To roll a log splitter, the user lifts its front end by a swinging handle and pulls. The handle turns in a horizontal sleeve, 12.4 mm in bore and 40 mm long, set across the machine 215 mm above the ground and 11 mm ahead of the flat end wall. Lifting takes 220 N; jerks over rough ground may double it. A soft tube of 11 mm bore, 16 mm outside and 82 mm long is pushed on where the hand holds. Let go, the handle must hang down by itself without touching level ground, and it must not slide out of the sleeve. It stays outdoors. Yearly need: 3,000.

One length of round rod can be pivot, arm and grip at once. I bend it from 12 mm cold-drawn S355, with every bend at 15 mm radius, and zinc-plate it.

The arm comes off one side of the sleeve and turns back at the bottom, so the hand pulls about 60 mm to the side of the arm. At 440 N that is 26 N·m, or 155 MPa in the rod, under half of yield.

The grip's axis lies 205 mm from the pivot. With the soft tube's 8 mm radius that makes 213 mm, so it clears level ground by just 2 mm; a longer arm would drag. The first bend starts at the sleeve's mouth and stops the rod one way. A 2.2 mm cross hole just beyond the other end takes a split pin. The 12 mm rod holds the 11 mm tube by its squeeze.

CAD program (CadQuery, mm):

```python
"""Handle. The origin is the middle of the sleeve, on its axis; z is up, and the end wall lies at y = 11."""

import cadquery as cq

HANDLE_D = 12
HANDLE_R = 15
HANDLE_PIN = 2
HANDLE_PIN_X = -22
HANDLE = [(-28, 0, 0), (34, 0, 0), (34, -44, -58), (34, -72, -192), (-63, -72, -192)]

# Round stock, bent through the points.
path = cq.Wire.makePolygon([cq.Vector(*p) for p in HANDLE]).fillet(HANDLE_R)
handle = cq.Workplane("YZ", origin=HANDLE[0]).circle(HANDLE_D / 2).sweep(path)

pin_hole = (
    cq.Workplane("XY", origin=(HANDLE_PIN_X, 0, 0))
    .circle((HANDLE_PIN + 0.2) / 2)
    .extrude(HANDLE_D, both=True)
)

result = handle.cut(pin_hole)
```
